This is the bridge of a track carriage and the face that tools are bolted to; 120 are needed a year. Measured from its centre, it rests on two uprights, 175 to 225 mm out on each side, with M10 threads at x ±187 and ±213, y ±36, and a dowel of 8 mm standing 12 mm proud at x ±213. The uprights' spacing varies slightly with the rails. Tools need M8 threads at x ±156 (y -34, 0, 34) and ±116 (y 0), and 8 mm dowel holes at x ±187. A 4 mm grease pipe must cross from side to side at y -16 without touching the tool. One bridge in three is fitted turned half round, which puts the pipe at y 16 and the cable clips on the other hand. A cable bracket hangs on one long side by two M8 screws, 40 mm apart; cable clips need M5 threads in both, at x ±72 beside the bracket and at x ±100 and ±168 opposite. At the track's ends, buffers 40 mm across can strike the bracket's side at x ±125. The payload is 150 kg, and sag should stay near 0.1 mm.

Stiffness over the 350 mm between the uprights sets the thickness. A C45 plate, 450 x 100 x 20, sags FL³/48EI = 0.10 mm if all 1,470 N stood at its middle; tools bolt on nearer the uprights, so it is less. Aluminium would sag three times as much, and C45 keeps its threads through many tool changes.

It is milled all over, so the tool face is flat and parallel to the uprights, then blackened. Two grooves, 8 wide and 6 deep, run across at y ±16; the pipe lies in one, 1 mm below the face. At the grooved section the stress is 128,800 / 5,930 = 22 MPa.

Eight M10 screws sit in counterbores 11 mm deep, below the tool. One upright's dowel fits a round hole. The other stands in a slot with 3 mm of travel, so the top never forces the rails together. Side threads for the cable bracket and clips complete it.

The part in build123d (millimetres):

```python
"""Saddle top. The origin is the middle of its underside; TOP_Z and the clips' heights count from the floor."""

from collections import namedtuple
from build123d import *

DOWN = (0, 0, -1)
RIGHT = (1, 0, 0)
LEFT = (-1, 0, 0)
AWAY = (0, 1, 0)
TOWARD = (0, -1, 0)
LEVELLER_D = 30
LEVELLER_PITCH = 2
SADDLE_W, SADDLE_L, TOP_T, TOP_Z, EDGE = 450, 100, 20, 475, 1
GROOVE_Y, GROOVE_W, GROOVE_DEEP = 16, 8, 6
SLIDE_FIT, TOP_SLOT_TRAVEL, TOP_SLOT_DEEP = 0.06, 3, 13
TOP_SCREW_XS, TOP_SCREW_Y, TOP_SINK = (187, 213), 36, 11
TOOLING_HOLES = [(156, -34), (156, 0), (156, 34), (116, 0)]
ABSORBER_D = 33
ABSORBER_PITCH = 1.5
BRACKET_PITCH = 40
Clip = namedtuple("Clip", "screw out loop along")
OUTER_CLIP = Clip((-72, -SADDLE_L / 2, 465), TOWARD, RIGHT, DOWN)  # keeps the cables 40 clear of the buffer
INNER_CLIPS = [Clip((x, SADDLE_L / 2, 468), AWAY, DOWN, LEFT) for x in (-100, -168)]
COARSE = {3: 0.5, 4: 0.7, 5: 0.8, 6: 1, 8: 1.25, 10: 1.5, 16: 2, ABSORBER_D: ABSORBER_PITCH, LEVELLER_D: LEVELLER_PITCH}
TAP_DRILL = {3: 2.5, 4: 3.3, 5: 4.2, 6: 5, 8: 6.8, 10: 8.5, 16: 14, ABSORBER_D: 31.5, LEVELLER_D: 28}
RUN_OUT = 2.5  # pitches of drilled hole under a blind thread
Holes = namedtuple("Holes", "points into d depth kind blind head", defaults=("drill", False, None))


def pair(pitch):
    return -pitch / 2, pitch / 2


TOP_HOLES = [Holes([(side * x, y, TOP_T) for side in (-1, 1) for x in TOP_SCREW_XS for y in pair(2 * TOP_SCREW_Y)], DOWN, 11, TOP_T, head=(18, TOP_SINK)),
             Holes([(side * x, 0, TOP_T) for side in (-1, 1) for x in TOP_SCREW_XS], DOWN, 8, TOP_T, "ream"),  # the inner pair locates the tooling
             Holes([(side * x, y, TOP_T) for side in (-1, 1) for x, y in TOOLING_HOLES], DOWN, 8, 13, "tap", True)]  # blind
TOP_SIDE_HOLES = [Holes([(x, -SADDLE_L / 2, TOP_T / 2) for x in pair(BRACKET_PITCH)], AWAY, 8, 15, "tap", True),
                  *[Holes([(side * x, y, z + TOP_T - TOP_Z) for side in (-1, 1) for (x, y, z), *_ in clips], into, 5, 8, "tap", True)
                    for clips, into in (([OUTER_CLIP], AWAY), (INNER_CLIPS, TOWARD))]]  # for the cable clips
ON_BASE = (Align.CENTER, Align.CENTER, Align.MIN)


def facing(point, way):
    """A place whose z axis points the given way."""
    return Plane(origin=point, z_dir=way).location


def drill(*patterns):
    for holes in patterns:
        with Locations(*[facing(point, holes.into) for point in holes.points]):
            Cylinder(holes.d / 2, holes.depth, align=ON_BASE, mode=Mode.SUBTRACT)
            if holes.head:
                Cylinder(holes.head[0] / 2, holes.head[1], align=ON_BASE, mode=Mode.SUBTRACT)
            if holes.blind:
                Cylinder(pilot(holes) / 2, pilot_depth(holes), align=ON_BASE, mode=Mode.SUBTRACT)


def pilot(holes):
    return TAP_DRILL[holes.d] if holes.kind == "tap" else round(holes.d) - 0.2 if holes.kind == "ream" else holes.d


def pilot_depth(holes):
    return holes.depth + (RUN_OUT * COARSE[holes.d] if holes.kind == "tap" else 1)


with BuildPart() as top:
    Box(SADDLE_W, SADDLE_L, TOP_T, align=ON_BASE)
    chamfer(top.edges().group_by(Axis.Z)[-1], EDGE)
    with Locations(*[(0, y, TOP_T) for y in pair(2 * GROOVE_Y)]):
        Box(SADDLE_W, GROOVE_W, 2 * GROOVE_DEEP, mode=Mode.SUBTRACT)
    with BuildSketch():
        with Locations((TOP_SCREW_XS[1], 0)):  # one upright's dowel stands in a slot, which takes up the rails' spacing
            SlotCenterToCenter(TOP_SLOT_TRAVEL, 8 + SLIDE_FIT)
    extrude(amount=TOP_SLOT_DEEP, mode=Mode.SUBTRACT)
    drill(*TOP_HOLES, *TOP_SIDE_HOLES)

result = top.part
```
